Coordinates run from the floor under a robot cleaner's centre: x right, y forward, z up, in mm. The left wheel's arm swings about y −55.6, z 38.1, on a 24.4 motor can at x −102.6 and a 6 trunnion at x −138.8. The hood closes the wheel well, whose walls end at z 38.1, and holds both bearings down. Inside, the well spans x −102.6 to −138.8 and y −72 to 29, or to y 38 inboard of x −122.6. Its outer wall has a notch at y −8.3 to 5.2, out to x −143.2, which the hood covers too. Screw posts for 2.9 screws stand at (−96.8, −28), (−132.5, 34.8) and (−120, −77.8).

The tyre, 69 × 18.2, is centred at (−112.6, 0, 34.5). The arm may drop 22°. Raised, its pad at x −126, y 0, z 55.5 pushes up with 32 N. Its horn, 7 × 3.4, rises at x −128.3; a spring with 4.6 loops pulls from there with 13 N and needs an anchor at y 21, z 75. A microswitch with two 2 mm holes, 6.5 apart, senses the dropped horn from (−112.4, −34.3); a rib of the top shell, which ends at z 69.1, keeps this 5.8 thick switch down. Ceiling: z 79. Yearly: 50,000.

One ABS moulding does five jobs here: lid, bearing cap, both stops, spring anchor and switch seat.

Its lower edge lies on the pivot's axis. The bearing seats, 24.8 and 6.4 mm, are therefore half rounds open downward: the arm is laid in from above, and the mould needs no slide. The roof is at z 60.5 inside, with a bulge that clears the tyre by 1.8 mm over the tread and by 0.7 mm at each side.

A rib under the roof meets the arm's pad at z 55.5. The horn passes through a slot 17.7 mm long, whose front end stops the drop at 22°.

The spring's post is 4.1 mm thick at its tip. A web braces it up to z 71.5, so the 13 N acts on a free length of 3.6 mm and causes 6 MPa. Standing alone from the roof, the post would see 18 MPa for years, and ABS creeps. Two 1.9 mm pegs locate the switch.

The model, in CadQuery:

```python
"""Left wheel hood."""

import math
import cadquery as cq

WALL = 2.5
DRAFT, TALL_DRAFT = 1.0, 0.55
PLAY = 0.2
LARGE_CLEAR = 3.2
HEIGHT = 85
SWITCH_HINGE = (-5.4, 5.3)
LEVER_T = 0.3
LEVER_REACH = 23
LEVER_PRESSED = 0.5
PINION = 12
CASE_H = 7.7
WHEEL_R = 34.5
CASE_X = 122.3
WHEEL_WELL_X, WHEEL_WELL_Y = (102.6, 122.6, 138.8), (-41, 29, 38)
WELL_NOTCH = (143.2, -8.3, 5.2)
WHEEL_STAGES = [(0.5, 28, 30), (0.6, 30, 12), (0.6, 41, -10), (0.8, 40, -24)]  # module, teeth of the wheel, direction from its pinion
WHEEL_DROP = 22  # degrees
ARM_REAR_Y, HOOD_ROOF = -72, 60.5
HOOD_SCREWS = [(96.8, -28), (132.5, 34.8), (120, -77.8)]
TRUNNION_D, HORN_W, HORN_T, HORN_R = 6, 7, 3.4, 37
ARM_SPRING_D, ARM_POST_Y, ARM_POST_D, ARM_STOP_R = 6.2, 21, 4.2, 21
MOTOR_370 = (24.4, 30.8, 2, 7, 6.4, 8.5)


def polar(r, angle, about=(0, 0)):
    return about[0] + r * math.cos(math.radians(angle)), about[1] + r * math.sin(math.radians(angle))


def gear_train(stages):
    """Each shaft's centre, from the motor to the last wheel at the origin."""
    centres = [(0, 0)]
    for module, count, way in reversed(stages):
        centres = [polar(-module * (PINION + count) / 2, way, centres[0]), *centres]
    return centres


WHEEL_SHAFTS = gear_train(WHEEL_STAGES)
PIVOT = WHEEL_SHAFTS[0]  # the arm swings about its motor
PIVOT_Y, PIVOT_Z = PIVOT[0], WHEEL_R + PIVOT[1]
HORN_X = CASE_X + CASE_H - HORN_T / 2
HORN_EYE = (PIVOT_Y, PIVOT_Z + HORN_R)
HOOD_TOP = HOOD_ROOF + WALL


def horn_front(z):
    """Where the horn's front face crosses a height when the wheel has dropped."""
    return PIVOT_Y + HORN_W / 2 / math.cos(math.radians(WHEEL_DROP)) + (z - PIVOT_Z) * math.tan(math.radians(WHEEL_DROP))


def lever_face(angle):
    """Where a lever at that angle is pressed, from its switch's mounting holes."""
    return SWITCH_HINGE[0] + LEVER_REACH, SWITCH_HINGE[1] + LEVER_T / 2 + LEVER_REACH * math.tan(math.radians(angle))


HORN_SLOT = (PIVOT_Y - HORN_W / 2 - 0.4, horn_front(HOOD_TOP))
DROP_SWITCH_X, DROP_SWITCH_Y = HORN_X + HORN_T / 2 - lever_face(LEVER_PRESSED)[0], horn_front(HOOD_TOP + 4.5) + lever_face(LEVER_PRESSED)[1]


def level(z):
    return cq.Workplane("XY", origin=(0, 0, z))


def block(x0, x1, y0, y1, z0, z1):
    return level(z0).center((x0 + x1) / 2, (y0 + y1) / 2).rect(x1 - x0, y1 - y0).extrude(z1 - z0)


def lean(height, draft=TALL_DRAFT):
    return height * math.tan(math.radians(draft))


def wheel_well(rear, gap=0):
    (x0, x1, x2), (_, y1, y2) = WHEEL_WELL_X, WHEEL_WELL_Y
    points = [(x0 - gap, rear - gap), (x2 + gap, rear - gap), (x2 + gap, y1 + gap), (x1 + gap, y1 + gap), (x1 + gap, y2 + gap), (x0 - gap, y2 + gap)]
    return cq.Sketch().polygon([*points, points[0]]).vertices().fillet(1 + gap / 2)


def hood_lug(at, toward, r):
    """From a screw of a wheel's hood to the nearest wall of its well."""
    tip = r - 1
    way = math.degrees(math.atan2(toward[1] - at[1], toward[0] - at[0]))
    side = math.degrees(math.acos((r - tip) / math.dist(at, toward)))
    return (
        level(PIVOT_Z)
        .moveTo(*polar(r, way + side, at))
        .threePointArc(polar(r, way + 180, at), polar(r, way - side, at))
        .lineTo(*polar(tip, way - side, toward))
        .threePointArc(polar(tip, way, toward), polar(tip, way + side, toward))
        .close()
        .extrude(WALL)
    )


def drum(r, x0, x1, radius):
    """The hood's bulge over the tyre, with draft on its cheeks."""
    slope = lean(r, DRAFT)
    profile = (
        cq.Sketch()
        .polygon([(x0, 0), (x1, 0), (x1 - slope, r), (x0 + slope, r), (x0, 0)])
        .vertices(">Y")
        .fillet(radius)
    )
    solid = level(WHEEL_R).placeSketch(profile).revolve(360, (0, 0, 0), (1, 0, 0))
    return solid.intersect(block(0, 200, -100, 100, HOOD_ROOF - 1.5, HEIGHT))


def make_right_wheel_hood():
    x0, x1, x2 = WHEEL_WELL_X
    hood = level(PIVOT_Z).placeSketch(wheel_well(ARM_REAR_Y, WALL + 0.2)).extrude(HOOD_TOP - PIVOT_Z, taper=TALL_DRAFT)
    hood = hood.union(drum(WHEEL_R + 1.8 + WALL, x0 - 2.6, x1 + 2.6, 1.2 + WALL))

    walls = [(x0, HOOD_SCREWS[0][1]), (HOOD_SCREWS[1][0], WHEEL_WELL_Y[1]), (HOOD_SCREWS[2][0], ARM_REAR_Y)]
    for at, toward in zip(HOOD_SCREWS, walls):
        hood = hood.union(hood_lug(at, toward, 3.2))
    hood = hood.union(
        block(x2, WELL_NOTCH[0] + 2.5, WELL_NOTCH[1] - 3, WELL_NOTCH[2] + 3, PIVOT_Z, PIVOT_Z + WALL).edges("|Z").fillet(1)
    )

    cavity = (
        level(PIVOT_Z)
        .placeSketch(wheel_well(ARM_REAR_Y, 0.3))
        .extrude(HOOD_ROOF - PIVOT_Z, taper=TALL_DRAFT)
        .faces(">Z")
        .edges()
        .fillet(0.9)
    )
    hood = hood.cut(cavity).cut(drum(WHEEL_R + 1.8, x0 - 0.4, x1 + 0.4, 1.2))

    # The arm's two bearings: the motor's can in the inner wall of the well, the trunnion in the outer one.
    for d, x in ((MOTOR_370[0], x0), (TRUNNION_D, x2)):
        hood = hood.cut(cq.Workplane("YZ", origin=(x - 4, PIVOT_Y, PIVOT_Z)).circle(d / 2 + PLAY).extrude(8))

    # its front end stops the drop
    hood = hood.cut(block(HORN_X - HORN_T / 2 - 0.8, HORN_X + HORN_T / 2 + 0.8, *HORN_SLOT, HOOD_ROOF - 1, HOOD_TOP))

    stop_x0, stop_x1 = CASE_X + 2, x2 + 1
    stop_plane = cq.Plane(origin=((stop_x0 + stop_x1) / 2, 0, HOOD_ROOF + 0.5), xDir=(1, 0, 0), normal=(0, 0, -1))
    hood = hood.union(
        cq.Workplane(stop_plane).rect(stop_x1 - stop_x0, 2.4).extrude(HOOD_ROOF + 0.5 - WHEEL_R - ARM_STOP_R, taper=DRAFT)
    )

    post = cq.Workplane("XY", origin=(HORN_X, ARM_POST_Y, HOOD_TOP - 1))
    post_h = HORN_EYE[1] + 2.8 - (HOOD_TOP - 1)
    hood = hood.union(post.circle((ARM_POST_D - 0.06) / 2 + lean(post_h)).extrude(post_h, taper=TALL_DRAFT))
    hood = hood.union(post.rect(2, 16).extrude(HORN_EYE[1] - ARM_SPRING_D / 2 - 0.5 - (HOOD_TOP - 1), taper=DRAFT))

    hood = hood.union(
        level(HOOD_TOP).pushPoints([(DROP_SWITCH_X + dx, DROP_SWITCH_Y) for dx in (-3.25, 3.25)]).circle(1.9 / 2).extrude(3)
    )
    return hood.cut(level(PIVOT_Z).pushPoints(HOOD_SCREWS).circle(LARGE_CLEAR / 2).extrude(WALL))


result = make_right_wheel_hood().mirror("YZ")
```
